- The fixed sole behind the cutter of an electric planer. Wood slides on it, and it sets the plane to which the knives are adjusted.
- Datum: sole plane z = 0, drum axis y = 0, planer's middle x = 0.
- The drum's axis is 26.65 mm below the plane, and the knives turn on a 53.3 mm circle.
- It lies on a plastic housing at z = -8, which reaches back to y = 231 in the middle and 230.3 at x = ±39.5, where its rounded corners of 11 mm radius begin. The housing is open beneath the sole, from y = 31.5 to 227.3 and out to x = ±47.8, with mains wiring inside, and the sole must close it. The housing has holes for 4.8 mm tapping screws, with heads 9.1 mm across and 4 mm high, at x = ±35.5, y = 34.5, 126.5 and 218.5.
- On the +x side the knives end at x = 51.5. The sole must stay inside that, for rebates.
- A swinging guard stops against its edge at x = -50.5, near y = 30, down to z = -2.5.
- Load: 150 N anywhere. Rubbing wood and resin.
- 30,000 a year; the planer should stay light.

A flat face, a light body and 30,000 a year point to a pressure die casting in A380 aluminium with its face milled. The sole is 101 mm wide and 8 mm deep, and runs from y = 18.5 to 236 at the crown of its rounded end.

The lip is the tight place. Left square, its lower corner would lie √(18.5² + 18.65²) = 26.3 mm from the drum's axis, inside the 26.65 mm cutting radius. I cut it back at 45 degrees from near the top, which leaves 3.9 mm to the knives.

Behind the lip the back is cored to a 4 mm skin on 2.5 mm ribs. With 150 N midway between ribs, a 10 mm strip of skin sees 150 x 21.5 / 4 / 26.7 = 30 MPa. Solid 17 mm bosses surround the six screws. Their heads sit in wells 4.7 mm deep and stay 0.7 mm below the wood.

The housing's rim sets where the cells end. With a plain 3 mm end wall they would run to y = 231 with square corners. The wall would then stand behind the rim, only the ribs would rest on it, and a slit that grows to 0.7 mm toward the sides, and to 3.2 mm across the housing's rounded corners, would let dust in to the wiring. So the cells end at y = 229 and their outer rear corners, at x = ±47.5, are rounded to 9 mm. The wall laps the rim by 2 mm in the middle and at least 1.3 mm toward the sides and round the corners.

CAD program (FreeCAD, mm):

```python
"""Rear sole."""

import math

import FreeCAD as App
import Part
from FreeCAD import Vector

CAST_WALL = 3
CAST_DRAFT = 2
SOLE_X, SOLE_T, SKIN, MOUTH = 50.5, 8, 4, 18.5
SOLE_END, SOLE_CROWN, SOLE_SINK, SOLE_SINK_D = 234, 2, 4.7, 10.6
SOLE_SCREW_X, SOLE_SCREW_Y, SOLE_SCREW_PITCH = 35.5, 34.5, 92
SOLE_SCREWS = [(s * SOLE_SCREW_X, SOLE_SCREW_Y + k * SOLE_SCREW_PITCH) for k in range(3) for s in (-1, 1)]
BODY_X = 58.5


def prism(points, way):
    return Part.Face(Part.makePolygon(points + points[:1])).extrude(way)


def drafted_block(x0, x1, y0, y1, z, height, draft):
    """A block on the rectangle at z that narrows with the draft over its height."""
    d = abs(height) * math.tan(math.radians(draft))
    end = z + height
    across = prism(
        [Vector(x0, y0 - 1, z), Vector(x1, y0 - 1, z), Vector(x1 - d, y0 - 1, end), Vector(x0 + d, y0 - 1, end)],
        Vector(0, y1 - y0 + 2, 0),
    )
    along = prism(
        [Vector(x0 - 1, y0, z), Vector(x0 - 1, y1, z), Vector(x0 - 1, y1 - d, end), Vector(x0 - 1, y0 + d, end)],
        Vector(x1 - x0 + 2, 0, 0),
    )
    return across.common(along)


def drafted_pin(x, y, r, z, height, draft):
    """A round pin on the circle at z that narrows with the draft over its height."""
    d = abs(height) * math.tan(math.radians(draft))
    return Part.makeCone(r, r - d, abs(height), Vector(x, y, z), Vector(0, 0, math.copysign(1, height)))


def mouth_relief():
    """The sole's lip is cut back beneath to clear the knives."""
    return prism(
        [
            Vector(-BODY_X, MOUTH - 1, -1),
            Vector(-BODY_X, MOUTH + 7, -SOLE_T - 1),
            Vector(-BODY_X, MOUTH - 1, -SOLE_T - 1),
        ],
        Vector(2 * BODY_X, 0, 0),
    )


# The crowned end is part of a wide cone
crown_r = (SOLE_X**2 + SOLE_CROWN**2) / (2 * SOLE_CROWN)
crown = drafted_pin(0, SOLE_END + SOLE_CROWN - crown_r, crown_r, 0, -SOLE_T, CAST_DRAFT)
sole = drafted_block(-SOLE_X, SOLE_X, MOUTH, SOLE_END + 2 * SOLE_CROWN, 0, -SOLE_T, CAST_DRAFT)
sole = sole.common(crown).cut(mouth_relief())

# The cells, parted by the ribs and the screw bosses
cells_x, cells_y0 = SOLE_X - CAST_WALL, MOUTH + 12
cells_y1, cells_r = 229, 9  # the end wall laps the housing's rim, also round its corners
cells_h = SOLE_T - SKIN
cells = drafted_block(-cells_x, cells_x, cells_y0, cells_y1, -SOLE_T, cells_h, 5)
corner_d = cells_h * math.tan(math.radians(5))
for s, turn in ((1, 0), (-1, 90)):
    centre = Vector(s * (cells_x - cells_r), cells_y1 - cells_r, -SOLE_T)
    square = Part.makeBox(cells_r, cells_r, cells_h, Vector(min(centre.x, s * cells_x), centre.y, centre.z))
    corner = Part.makeCone(cells_r, cells_r - corner_d, cells_h, centre, Vector(0, 0, 1), 90)
    cells = cells.cut(square).fuse(corner.rotated(centre, Vector(0, 0, 1), turn))
cells = cells.removeSplitter()

for x in (-SOLE_SCREW_X, -12, 12, SOLE_SCREW_X):
    cells = cells.cut(drafted_block(x - 2.5 / 2, x + 2.5 / 2, 0, 240, -SOLE_T, cells_h, -5))
for y in range(80, 200, 46):
    cells = cells.cut(drafted_block(-60, 60, y - 2.5 / 2, y + 2.5 / 2, -SOLE_T, cells_h, -5))
for x, y in SOLE_SCREWS:
    boss = drafted_pin(x, y, 17 / 2, -SOLE_T, cells_h, -5)
    # Turned so that the seam lies within the rib
    cells = cells.cut(boss.rotated(Vector(x, y, 0), Vector(0, 0, 1), 90))
sole = sole.cut(cells)

# Screw holes: the sinks from above, then the shanks
sinks = [drafted_pin(x, y, SOLE_SINK_D / 2, 0, -SOLE_SINK, 4) for x, y in SOLE_SCREWS]
shanks = [drafted_pin(x, y, 5.3 / 2, -SOLE_SINK, SOLE_SINK - SOLE_T, -4) for x, y in SOLE_SCREWS]

result = sole.cut(Part.makeCompound(sinks)).cut(Part.makeCompound(shanks)).removeSplitter()
Part.show(result)
```
